Four 5.7 mm cables side by side must be held against an 89 N pull on any one of them, at both ends of a polycarbonate box, which makes 40,000 clamps a year. Taking the centre of the window in the box's mounting face as datum, z inward: the window is 11 × 56.5 mm and 1.5 mm deep, then a 1.4 mm ledge leaves an opening that narrows at 1° a side; the cables cross its short way at z 15, 14.4 mm apart, under a fixed saddle whose underside is at z 15 between them and whose two teeth per cable, 3.4 mm apart, bite 0.5 mm from above. Seal barbs 9.4 mm across start 2.5 mm to one side of the centre, nothing may stand proud of the mounting face, the window opens into the box and must be closed tight against the liquid silicone potting and then against water, to IP68, each squeezed jacket pushes back with about 120 N when new and with less as it ages, and it works outdoors from −40 to 65 °C.

The new jackets push back with 4 × 120 = 480 N, and part of that lasts for the life of the box, so the clamp is moulded in the box's polycarbonate and welded to the ledge. Its ridge runs unbroken for 127 mm round the back of the 1.5 mm face plate, as the weld must also seal the window. If it melts to its moulded 0.6 mm width, the weld carries about 6 MPa.

Two blunt teeth per cable stand opposite the saddle's and also sink in 0.5 mm. The jaws end at z 14.8, short of the saddle, so the ledge alone sets the bite. Above z 10.1 they narrow to 4.7 mm, which clears the seal barbs on either side, and the clamp fits either way round.

Four pockets cored from behind leave two toothed walls, 1.3 mm thick at the jaws, and avoid a solid block that would sink. The face has 0.2 mm of play in the window and four fine grooves across it.

The model, in build123d:

```python
"""Lead clamp."""

from build123d import *

SKIN = 2.5
RIB = 1.6
DRAFT = 1
PLAY = 0.2
STRINGS = 4
LEAD = 5.7
LEAD_PITCH = 14.4
LEAD_Z = 15
SEATS = [(n - (STRINGS - 1) / 2) * LEAD_PITCH for n in range(STRINGS)]
CLAMP_W = 11
CLAMP_L = 56.5
PANEL_LINES, PANEL_GROOVE = (-25.3, -4.7, 4.7, 25.3), 0.3
CLAMP_T, LEDGE, BEAD_H, BEAD_W, CLAMP_SLOT = 1.5, 1.4, 0.45, 0.6, 2.1
JAW_W, JAW_R, TOOTH_W, TOOTH_H, BITE = 4.7, 3.5, 2, 0.7, 0.5
JAW_SHIFT = JAW_R + BITE - LEAD / 2  # the shut jaws are wider than the lead, so their edges don't nip it
TOOTH_PITCH = (JAW_W + CLAMP_SLOT) / 2
BARB_ROOM = 9.8
UP = (Align.CENTER, Align.CENTER, Align.MIN)


def window_outline(inset):
    """Width and length of a clamp's window, drawn in by inset."""
    return CLAMP_W - 2 * inset, CLAMP_L - 2 * inset


def make_jaw():
    """The room of one seat of a clamp or saddle, with its two blunt teeth."""
    with BuildPart() as jaw:
        with BuildSketch():
            Rectangle(CLAMP_W, JAW_R + TOOTH_H, align=(Align.CENTER, Align.MIN))
            with Locations((0, JAW_R + TOOTH_H)), GridLocations(TOOTH_PITCH, 0, 2, 1):
                Trapezoid(TOOTH_W, TOOTH_H, 50, rotation=180, align=(Align.CENTER, Align.MIN), mode=Mode.SUBTRACT)
        revolve(axis=Axis.X)
    return jaw.part


jaw, seam = make_jaw(), RectangleRounded(*window_outline((LEDGE + PLAY) / 2), 0.8).wire()
shoulder, top, jaw_l = LEAD_Z - BARB_ROOM / 2, LEAD_Z - PLAY, CLAMP_L - 4
with BuildPart() as clamp:
    Box(*window_outline(PLAY), CLAMP_T, align=UP)
    with BuildSketch(Plane.YZ), Locations([(y, 0) for y in PANEL_LINES]):
        RegularPolygon(PANEL_GROOVE, 4)
    extrude(amount=CLAMP_W, both=True, mode=Mode.SUBTRACT)
    with BuildSketch(Plane.XZ), Locations(((CLAMP_W - LEDGE - PLAY) / 2, CLAMP_T)):  # energy director
        Polygon((-BEAD_W / 2, 0), (BEAD_W / 2, 0), (0, BEAD_H), align=None)
    sweep(path=seam)
    # Guide and jaw, cored from behind; they stop short of the saddle, so the ledge alone sets the bite
    with BuildSketch(Plane.XY.offset(CLAMP_T)):
        Rectangle(*window_outline(LEDGE + PLAY))
    extrude(amount=shoulder - CLAMP_T, taper=DRAFT)
    with BuildSketch(Plane.XY.offset(top).reverse()):
        Rectangle(JAW_W, jaw_l)
    extrude(amount=top - shoulder, taper=-DRAFT)
    cell = (jaw_l - RIB) / STRINGS
    with BuildSketch(Plane.XY.offset(top).reverse()), GridLocations(0, cell, 1, STRINGS):
        RectangleRounded(CLAMP_SLOT, cell - RIB, 0.6)
    extrude(amount=top - SKIN, taper=0.6, mode=Mode.SUBTRACT)
    with Locations([(0, y, LEAD_Z + JAW_SHIFT) for y in SEATS]):
        add(jaw, mode=Mode.SUBTRACT)

result = clamp.part
```
